A drone's motor tilts in a ring, and the ring turns on two of these blocks inside the nose cone, one at each end of the yaw axis. From the point where the tilt axes cross, x forward and z out along the yaw axis, the cone offers a flat seat 16.4 mm wide that lies at z 41 above the pivot and falls 22° forward, with four M2.5 screws square to it, which enter the cone's skin at x −6 and +6 and cross the seat at x −7.1 and +4.9, 5 mm to each side; the ring has a flat at z 34 whose rear edge is at x −12, and a bearing of 5 mm bore whose face, at z 35, needs a shim of about 0.5 mm. The block must hold the bearing's pin and stop the ring at 11.5°, bearing 560 N there when a servo stalls, besides half of 100 N of thrust. Rain reaches it, and 100 are made a year.

Stopping a stalled servo calls for metal. I mill the block from 6061-T6 and anodise it against the rain.

It is 16 mm wide and runs from x −17 to +9. The underside lies at z 35.5, which leaves the 0.5 mm for the shim. The top follows the 22° seat and is cut in a second set-up on an angle plate.

A heel at the rear hangs down to z 31.5, with its face at x −13.9. When the ring has turned 11.5°, its rear face meets the heel's corner, 8 mm to one side of the pivot.

The pin's hole is 4 mm and goes right through, for a press fit; there is 5.5 mm of metal over the pivot. The four M2.5 threads stand square to the seat. At the front pair the block is only 3.5 mm high, so those threads are short, 3.8 mm along their slant, and thread lock must hold them.

CAD program (build123d, mm):

```python
"""Pivot block."""

import math
from build123d import *

SKIN_R = 60
RIM_X = 62
CREASE_X = 4
RIM_R = 36.5
CONE_WALL = 3
CONE_SLOPE = (SKIN_R - RIM_R) / (RIM_X - CREASE_X)
CONE_ANGLE = math.degrees(math.atan(CONE_SLOPE))
M2_5 = 2.5
GIMBAL_X = 43
SHIM_T = 0.5
RING_FLAT = 34
PIVOT_FLANGE = (15, 1)
PIVOT_HOLE_D = 4
PIVOT_TOP = RING_FLAT + PIVOT_FLANGE[1]
BLOCK_W, BLOCK_X, BLOCK_HEEL_X, BLOCK_HEEL_Z = 16, (26, 52), 29.1, 31.5  # the heel stops the ring at 11.5 degrees
BLOCK_Z = PIVOT_TOP + SHIM_T  # the shims are chosen to suit the printed cone; the blocks lift off by hand for each trial
BLOCK_SCREW_X = (37, 49)
BLOCK_SCREW_Y = 5
BLOCK_SPOT = 0.3
DOWN, UP = (Align.CENTER, Align.CENTER, Align.MAX), (Align.CENTER, Align.CENTER, Align.MIN)
CUT = Mode.SUBTRACT


def cone_r(x, depth=0):
    """Radius of the nose cone at station x, that far under its skin."""
    return SKIN_R - CONE_SLOPE * (x - CREASE_X) - depth * math.hypot(1, CONE_SLOPE)


def lifted(places, by):
    return [p * Pos(0, 0, by) for p in places]


def pair(span):
    return (-span / 2, span / 2)


FLIP = Rot(180, 0, 0)
BLOCK_SCREWS = [Pos(x, y, cone_r(x)) * Rot(0, CONE_ANGLE, 0) * Pos(0, 0, -BLOCK_SPOT) for x in BLOCK_SCREW_X for y in pair(2 * BLOCK_SCREW_Y)]


def post(at, d, z, mode=Mode.ADD):
    """A cylinder along the z of each place, between two heights."""
    with Locations(*lifted(at, min(z))):
        Cylinder(d / 2, abs(z[1] - z[0]), align=UP, mode=mode)


def bore(at, d, z):
    post(at, d, z, CUT)


def sink(at, d, shank):
    """A 90 degree countersink whose top lies at each place."""
    with Locations(*at):
        Cone(shank / 2, d / 2, (d - shank) / 2, align=DOWN, mode=CUT)
    bore(at, d, (0, 1))


def plate(outline, thickness, corner=0, mode=Mode.ADD):
    """An outline (x, z), extruded to both sides of the XZ plane."""
    with BuildSketch(Plane.XZ) as s:
        Polygon(*outline, align=None)
        if corner:
            fillet(s.vertices(), corner)
    extrude(s.sketch, thickness / 2, both=True, mode=mode)


def block_outline():
    """Side view of the pivot block, about the pivot's axis."""
    rear, front = BLOCK_X
    corners = [(front, BLOCK_Z), (front, cone_r(front, CONE_WALL)), (rear, cone_r(rear, CONE_WALL)), (rear, BLOCK_HEEL_Z), (BLOCK_HEEL_X, BLOCK_HEEL_Z), (BLOCK_HEEL_X, BLOCK_Z)]
    return [(x - GIMBAL_X, z) for x, z in corners]


with BuildPart() as p:
    plate(block_outline(), BLOCK_W)
    bore([Location()], PIVOT_HOLE_D, (BLOCK_Z, SKIN_R))
    sink([Pos(0, 0, BLOCK_Z) * FLIP], PIVOT_HOLE_D + 0.5, PIVOT_HOLE_D)
    bore([Pos(-GIMBAL_X, 0, 0) * s for s in BLOCK_SCREWS], M2_5, (-8, 0))

result = p.part
```
